Four wires, each 1.3 mm across, leave a small servo side by side through its end wall and get pulled and bent in use. The wall is 0.9 mm thick. Its notch is 3.8 mm high, 6.6 wide at the open lower edge and 6.2 at the top, with the wires' axis at mid height. A bottom cover closes the notch from below; behind its 0.9 mm rim there is a pocket 6.2 wide and 1.3 deep. Inside the wall, posts leave 7.7 mm of width, and a circuit board starts 2.8 mm from the wall's outer face. Design the seal and strain relief for this exit, tight against 1 mm wire, for 20,000 servos a year.

A soft part can seal, hold and guide the wires at once, so this is one TPE moulding. The passage is 4.9 x 1.0 mm for wires that measure 5.2 x 1.3 together, so it squeezes them.

The neck has the notch's own shape and fills it. Outside, a collar of 8.4 x 4.4 mm covers the edges. Inside, a keeper 1.25 mm thick takes the pull: it is 7.0 mm wide, so it passes between the posts, and rises 1.5 mm above the notch, where there is most wall to bear on. It laps the sides by only 0.2 to 0.4 mm, so a toe goes 1.0 mm down behind the cover's rim and holds the lower edge too. The inner end stays 0.6 mm off the board.

A nose 4.2 mm long tapers from 7.2 x 3.2 to 6.1 x 2.4 mm, so that the wires bend gradually rather than at the collar.

The part in CadQuery (millimetres):

```python
"""Grommet. The origin is on the lead's axis, in the outer face of the end wall."""

import math
import cadquery as cq

EDGE_R = 0.2
LOW_SEAM = 2.3
WALL = 0.9
SHUT_OFF = 3  # the lean of an opening's edges, where the mould's halves shut on each other
LIP_PLAY = 0.05
LEAD_Z, WIRE_D = 4.2, 1.3
COLLAR_T, COLLAR_W, COLLAR_H, COLLAR_R = 1.5, 8.4, 4.4, 0.9
NOSE_L, NOSE_ROOT, NOSE_TIP = 4.2, (7.2, 3.2), (6.1, 2.4)
NECK_W, KEEPER_W, KEEPER_T, KEEPER_RISE, WIRE_GRIP = 6.4, 7, 1.3, 1.5, 0.3
TOE_W, TOE_H = 5.8, 1
NECK_H = 2 * (LEAD_Z - LOW_SEAM)
SHUT_OFF_SLOPE = math.tan(math.radians(SHUT_OFF))


def rounded_rect(width, height, radius):
    """A rectangle with rounded corners, about the origin."""
    return cq.Sketch().rect(width, height).vertices().fillet(radius)


def neck_outline():
    """The grommet's neck and its notch, about the lead's axis."""
    low = (NECK_W + NECK_H * SHUT_OFF_SLOPE) / 2
    high = (NECK_W - NECK_H * SHUT_OFF_SLOPE) / 2
    y = NECK_H / 2
    return (
        cq.Sketch()
        .polygon([(-low, -y), (low, -y), (high, y), (-high, y), (-low, -y)])
        .vertices(">Y")
        .fillet(2 * EDGE_R)
    )


def wire_way():
    """The passage for the four wires, side by side: it is tight, and grips them."""
    return (
        cq.Workplane("YZ")
        .workplane(offset=-WALL - KEEPER_T)
        .slot2D(4 * WIRE_D - WIRE_GRIP, WIRE_D - WIRE_GRIP)
        .extrude(WALL + KEEPER_T + COLLAR_T + NOSE_L)
    )


collar = (
    cq.Workplane("YZ")
    .placeSketch(rounded_rect(COLLAR_W, COLLAR_H, COLLAR_R))
    .extrude(COLLAR_T)
    .faces(">X")
    .edges()
    .fillet(2 * EDGE_R)
)
nose = (
    cq.Workplane("YZ", origin=(COLLAR_T, 0, 0))
    .placeSketch(
        rounded_rect(*NOSE_ROOT, NOSE_ROOT[1] / 3),
        rounded_rect(*NOSE_TIP, NOSE_TIP[1] / 3).moved(cq.Location(cq.Vector(0, 0, NOSE_L))),
    )
    .loft()
)
grommet = collar.union(nose).faces(">X").edges().fillet(EDGE_R)

# The neck lies in the wall's notch, and the keeper behind the wall takes the lead's pull; its toe hooks behind the bottom cover's rim
neck = cq.Workplane("YZ").placeSketch(neck_outline()).extrude(-WALL - LIP_PLAY)
keeper = (
    cq.Workplane("YZ", origin=(-WALL - LIP_PLAY, 0, KEEPER_RISE / 2))
    .placeSketch(rounded_rect(KEEPER_W, NECK_H + KEEPER_RISE, 2 * EDGE_R))
    .extrude(LIP_PLAY - KEEPER_T)
)
toe = (
    cq.Workplane("YZ", origin=(-WALL - LIP_PLAY, 0, -TOE_H))
    .placeSketch(rounded_rect(TOE_W, NECK_H, 2 * EDGE_R))
    .extrude(LIP_PLAY - KEEPER_T)
)

result = grommet.union(neck).union(keeper.union(toe)).cut(wire_way())
```
